Carries one end of a chest belt above the hip of a walking exoskeleton. Forty a year.

Datum: hip axis for heights, and the wearer-side face of the hip bracket for depth; towards the wearer is positive.

- Hip bracket: M5 threads 150 mm up at ±18 mm fore and aft, and 168 mm up in the middle. It ends 178 mm up.
- A rail, 10 mm thick, lies on the same face up to 140 mm.
- Belt extension: a flat plate whose outer face is at 17 mm. It has M5 threads in two columns 20 mm apart, in rows every 20 mm, and is set in those steps, up to 60 mm higher. Lowest setting: rows at 256, 276 and 296 mm.
- Belt: 275 mm up at the lowest setting. The hip's 100 N·m makes 364 N there, fore and aft. Allow the same sideways for a wearer who leans over.
- Indoors, against clothing.

The belt's extension lies nearer the wearer than the hip bracket does, so the plate needs a step. I laser-cut it from 5 mm S355MC steel and crank it on a brake, which needs no tooling of its own. This steel takes the 8 mm bend radius without cracking. The plate is zinc-plated after bending.

Two 18° bends move it 12 mm inward; with its thickness that gives the 17 mm. The foot stays straight for 46 mm, past the bracket's end. The plate starts 2 mm above the rail and is 162 mm high.

The sideways load sets the thickness and the material, and it bends the plate most at the highest setting. At the foot's upper screw the moment is then 364 N × 167 mm = 61 N·m. With 52.5 mm of width left beside the hole, that is 278 MPa, and the steel yields at 355 or more. A 4 mm plate would see 434 MPa and bend. In 5052-H32 the plate would weigh about 0.1 kg instead of 0.3, but this alloy typically yields at about 190 MPa, and only about 160 is guaranteed. It might bend even at the lowest setting, with 178 MPa, and one step of 20 mm up already makes 211. The width tapers from 58 to 36 mm, as the moment falls towards the belt. Six holes take the extension.

The model, in CadQuery:

```python
"""Chest plate, of zinc-plated S355MC steel. x runs up from its lower end, 142 above the hip axis; y runs towards the wearer from the hip bracket's face.
CHEST_SPOTS, CHEST_LOW, CHEST_TOP and EXTENSION_Z give heights from the floor, which is 920 below the hip axis."""

import math
import cadquery as cq

CLEARANCE = {2: 2.4, 2.5: 2.9, 3: 3.4, 4: 4.5, 5: 5.5, 6: 6.6, 8: 9}

TONGUE_W = 58
CHEST_SPOTS = [(-18, 1070), (18, 1070), (0, 1088)]  # fore and aft, height
CHEST_T, CHEST_LOW, CHEST_TOP, CHEST_TOP_W, CHEST_LEAN, CHEST_R, CHEST_FOOT, CHEST_JOG = 5, 1062, 1224, 36, 18, 8, 46, 12
EXTENSION_Z = 1166
EXTENSION_ROWS = range(-50, 51, 20)
EXTENSION_COLUMN = 10

LENGTH = CHEST_TOP - CHEST_LOW
SIN, COS = math.sin(math.radians(CHEST_LEAN)), math.cos(math.radians(CHEST_LEAN))
OUTER_R = CHEST_R + CHEST_T
CHEST_SLANT = (CHEST_JOG - (2 * CHEST_R + CHEST_T) * (1 - COS)) / SIN
CRANK_END = CHEST_FOOT + (CHEST_R + OUTER_R) * SIN + CHEST_SLANT * COS

# Bent sheet seen on edge
strip = (
    cq.Workplane("XY")
    .hLine(CHEST_FOOT)
    .tangentArcPoint((OUTER_R * SIN, OUTER_R * (1 - COS)))
    .polarLine(CHEST_SLANT, CHEST_LEAN)
    .tangentArcPoint((CHEST_R * SIN, CHEST_R * (1 - COS)))
    .lineTo(LENGTH, CHEST_JOG)
    .vLine(CHEST_T)
    .lineTo(CRANK_END, CHEST_JOG + CHEST_T)
    .tangentArcPoint((-OUTER_R * SIN, -OUTER_R * (1 - COS)))
    .polarLine(CHEST_SLANT, CHEST_LEAN + 180)
    .tangentArcPoint((-CHEST_R * SIN, -CHEST_R * (1 - COS)))
    .lineTo(0, CHEST_T)
    .close()
    .extrude(TONGUE_W, both=True)
)

half = [(0, TONGUE_W / 2), (CHEST_FOOT - 6, TONGUE_W / 2), (LENGTH - 60, CHEST_TOP_W / 2), (LENGTH, CHEST_TOP_W / 2)]
chest_outline = (
    cq.Workplane("XZ")
    .polyline([(x, -y) for x, y in half] + half[::-1])
    .close()
    .extrude(TONGUE_W, both=True)
    .edges("|Y")
    .fillet(5)
)

tongue = [(z - CHEST_LOW, y) for y, z in CHEST_SPOTS]
extension = [(EXTENSION_Z + z - CHEST_LOW, y) for z in EXTENSION_ROWS[3:] for y in (-EXTENSION_COLUMN, EXTENSION_COLUMN)]

plate = (
    strip.intersect(chest_outline)
    .copyWorkplane(cq.Workplane("XZ"))
    .pushPoints(tongue + extension)
    .hole(CLEARANCE[5])
)

result = plate
```
